A sun finder tells a tracker how far it is off: a pinhole cap throws a spot on a four-quadrant diode. Design the tube between them. The datum is its rear face, which floats 1 mm off a mounting plate on an O-ring 28 mm across.

- Three M3 screws from behind, on Ø36 at 30°, 150° and 270°, reach 5.5 mm past the datum. They also aim the tube, by up to 0.8°.
- Two 3 mm dowels on Ø36, at 210° and 330°, reach 6 mm past the datum.
- Diode: 14 × 7 mm, flush with the rear, its tab 0.8 × 0.8 mm at 0°. The quadrants must stand square to the tracker.
- Pinhole cap: internal thread M28 × 1, 10 mm deep; the pinhole lies on the tube's front end.
- An error of 0.1° must move the spot by 0.15 mm.
- Outdoors; 200 a year.

Sensitivity sets the length. A shift of 0.15 mm at 0.1° takes 86 mm between pinhole and diode. The tube is 97 mm long and the diode 7 mm high, which leaves 90 mm and gives 0.16 mm.

The body is 28 mm outside to suit the cap's thread, which has a 2 mm relief behind it, and is bored 18 mm. At the rear a 14.1 mm seat ends in a shoulder, against which the diode is bonded. A slot 1 mm wide takes its tab and so sets the quadrants' angle.

A flange of 44 × 6 mm holds the rest. Its thickness gives the M3 screws 5.5 mm of thread. The dowel holes are 3.2 mm: close enough to clock the tube, loose enough for it to tilt when the screws are turned unevenly against the O-ring.

The tube is turned from 6061 bar. The M3 threads, dowel holes and slot are cut in one holding, since their angles must agree, and the piece is then anodised.

CAD program (CadQuery, mm):

```python
"""Finder tube. Its three screws draw it onto an O-ring and aim it, by up to 0.8 degree."""

from math import cos, hypot, radians, sin
import cadquery as cq

LOOSE = 0.1
RELIEF_W = 2
FINDER_D = 28
FINDER_L = 97
FINDER_FLANGE_D = 44
FINDER_FLANGE_T = 6
FINDER_BORE, FINDER_PCD, FINDER_STOP, DIODE_D, DIODE_L = 18, 36, 15, 14, 7  # TO-8
DIODE_TAB, TAB_SLOT = 0.8, 1  # the can's tab lies in a slot, and sets the quadrants square to both axes
FINDER_PIN_HOLE = 3.2
FINDER_CAP_DEPTH = 10


def polar(r, angle):
    return r * cos(radians(angle)), r * sin(radians(angle))


def circle_of(pcd, count, start=0):
    return [polar(pcd / 2, start + k * 360 / count) for k in range(count)]


def chamfered(outline):
    """The corners of a turned outline (diameter, z, chamfer), with the chamfers cut."""
    corners = []
    for k, (d, z, *size) in enumerate(outline):
        if not size:
            corners.append((d, z))
            continue
        for d2, z2, *_ in (outline[k - 1], outline[(k + 1) % len(outline)]):
            share = size[0] / hypot((d2 - d) / 2, z2 - z)
            corners.append((d + (d2 - d) * share, z + (z2 - z) * share))
    return corners


FINDER_TUBE_SCREWS, FINDER_PINS = circle_of(FINDER_PCD, 3, 30), circle_of(FINDER_PCD, 3, 90)[1:]
FINDER_TUBE = [(FINDER_BORE, FINDER_L, 0.3), (FINDER_D, FINDER_L, 0.7), (FINDER_D, FINDER_FLANGE_T), (FINDER_FLANGE_D, FINDER_FLANGE_T, 0.5), (FINDER_FLANGE_D, 0, 0.3),
               (DIODE_D + LOOSE, 0, 0.2), (DIODE_D + LOOSE, DIODE_L), (DIODE_D - 4, DIODE_L), (DIODE_D - 4, FINDER_STOP), (FINDER_BORE, FINDER_STOP)]
TAB_SLOT_END = DIODE_D / 2 + DIODE_TAB
FINDER_RELIEF = (FINDER_D - 1.5, FINDER_L - FINDER_CAP_DEPTH)

tube = (
    cq.Workplane("XZ")
    .polyline([(d / 2, z) for d, z in chamfered(FINDER_TUBE)])
    .close()
    .revolve(360, (0, 0, 0), (0, 1, 0))
)
relief = (
    cq.Workplane("XY")
    .workplane(offset=FINDER_RELIEF[1])
    .circle(FINDER_D / 2)
    .circle(FINDER_RELIEF[0] / 2)
    .extrude(RELIEF_W)
)
screws = cq.Workplane("XY").pushPoints(FINDER_TUBE_SCREWS).circle(3 / 2).extrude(FINDER_FLANGE_T)
pins = cq.Workplane("XY").pushPoints(FINDER_PINS).circle(FINDER_PIN_HOLE / 2).extrude(FINDER_FLANGE_T)
tab_slot = (
    cq.Workplane("XY")
    .pushPoints([(TAB_SLOT_END / 2, 0)])
    .slot2D(TAB_SLOT_END + TAB_SLOT, TAB_SLOT)
    .extrude(TAB_SLOT)
)

result = tube.cut(relief).cut(screws).cut(pins).cut(tab_slot)
```
